A light aircraft's equipment tower is held together by four vertical M4 threaded rods. Each needs an anchor in the lowest deck, which also locates the column round the rod.

Heights are from the top of the deck's lower skin:

- The deck core fills 0 to 4 mm, and the upper skin 4 to 4.2 mm. The core is foam and cannot take the clamping force.
- A column of 10 mm outside and 8 mm bore stands on the upper skin, on the rod's axis.
- The rod starts at 0. Nothing may project below that, because a landing block lies under the deck.
- The rod is tightened from above to about 50 N, and must not pull out or turn.
- Weight matters; use is dry.

Make 24 a year.

With no room for a nut below, the thread has to be in the bush itself. I turn it from PA6 rod as a stepped cylinder, tapped M4 right through. The thread is 7.2 mm long. At 50 N it sees about 1 MPa in shear, taking half the thread's cylinder as effective.

The foot is 10.5 mm across and 4 mm thick, so it fills the core's depth and reaches under the column's whole wall. The rod pulls the foot up against the upper skin while the column presses down on it, so the skin is pinched between solid parts and the foam is not loaded. Bonding the foot between the skins stops it turning. That does not hold the rod, which the nut could screw down through the open thread and out below, so I bond the rod into the thread too, its end flush with the foot's underside, and let the bond cure before the nut is tightened.

Above the skin a 7.7 mm spigot stands 3 mm into the column's 8 mm bore. A 0.3 mm chamfer leads the column on.

The model, in FreeCAD:

```python
"""Foot bush. Locates a lower column and anchors its tie rod, so that no nut lies under the lowest deck."""

import FreeCAD as App
import Part
from FreeCAD import Vector

LEAD_IN = 0.3
SKIN = 0.2
CORE = 4
BUSH_D, SPIGOT_D, SPIGOT_L = 10.5, 7.7, 3
POST_HOLE = 9


def make_footed_post(d, foot, length, tap):
    """Its foot fills the core and is shut in between the two skins, bonded to both."""
    top = CORE + SKIN + length
    post = Part.makeCylinder(foot / 2, CORE)
    post = post.fuse(Part.makeCylinder(d / 2, top)).removeSplitter()
    rim = [e for e in post.Edges if abs(e.CenterOfMass.z - top) < 1e-4]
    post = post.makeChamfer(LEAD_IN, rim)
    depth = POST_HOLE if length > POST_HOLE else top
    return post.cut(Part.makeCylinder(tap / 2, depth, Vector(0, 0, top - depth)))


FOOT_BUSH = (SPIGOT_D, BUSH_D, SPIGOT_L, 4)

result = make_footed_post(*FOOT_BUSH)
Part.show(result)
```
